- Needed: 500 a year, for a quadcopter that lands on gym floors and schoolyards in dry weather.
- The part closes the underside of the joint where four arms meet, so that each arm is gripped from both faces.
- Datum: centre of the aircraft. The arms run out at 45°, 135°, 225° and 315°, and are 17 mm wide and 5 mm thick.
- Each arm has two M3 screws, 10.6 and 32.5 mm from the centre. They are 14 mm long and also pass a 2 mm deck and a 4 mm lock nut.
- A motor lifts each arm with 8 N at 125 mm from the centre.
- The arms' underside is 5 mm above the floor, and screw heads 1.65 mm high hang under this part. They must not touch the floor.
- Mass is tight. The shop can't cut carbon laminate.

The part only has to spread the screws' grip over four arm roots, so it follows the arms and nothing else. It is a cross of two round-ended bars, each 17 mm wide like the arms, reaching 41 mm from the centre. A full 63 mm square would weigh about 11 g; the cross weighs about 7 g. The four inner corners have 12 mm radii, where the bars would otherwise meet in sharp notches.

The screws settle the thickness. Of their 14 mm, arm, deck and nut take 11. A 2 mm plate leaves 1 mm of thread through the nut, and the heads stay 1.35 mm off the floor.

The load is small: 8 N x 92.5 mm over the 21.9 mm between the screws is a couple of 34 N. Phenolic laminate is light and enough for that. It is routed from sheet and drilled with eight 3.2 mm holes.

CAD program (build123d, mm):

```python
"""Clamp plate. Lies under the arm roots"""

import math
from build123d import *

PLATE_T = 2
M3_CLEAR = 3.2
ARM_W = 17
ARM_INNER = 15
ARM_OUTER = 46
WAIST_R = 12
ROTORS = [("front left", 225, 1, 92), ("front right", 135, -1, 11), ("rear right", 45, 1, 57), ("rear left", 315, -1, 85)]
ARM_ANGLES = [rotor[1] for rotor in ROTORS]


def polar(radius, angle):
    return radius * math.cos(math.radians(angle)), radius * math.sin(math.radians(angle))


def square(side):
    """The corners of a screw square, in the order of the arms."""
    return [polar(side / math.sqrt(2), angle) for angle in ARM_ANGLES]


def corners(sketch, test):
    return [v for v in sketch.vertices() if test(v.X, v.Y)]


ARM_SCREWS = square(ARM_INNER) + square(ARM_OUTER)


def cross(width):
    """A sketch of four round-ended lobes that reach the outer arm screws."""
    with BuildSketch() as sketch:
        for angle in (45, -45):
            SlotCenterToCenter(ARM_OUTER * math.sqrt(2), width, rotation=angle)
    return sketch.sketch


with BuildPart() as plate:
    with BuildSketch() as plan:
        add(cross(ARM_W))
        fillet(corners(plan, lambda x, y: min(abs(x), abs(y)) < 0.1), WAIST_R)
    extrude(amount=PLATE_T)
    with Locations(*ARM_SCREWS):
        Hole(M3_CLEAR / 2)

result = plate.part
```
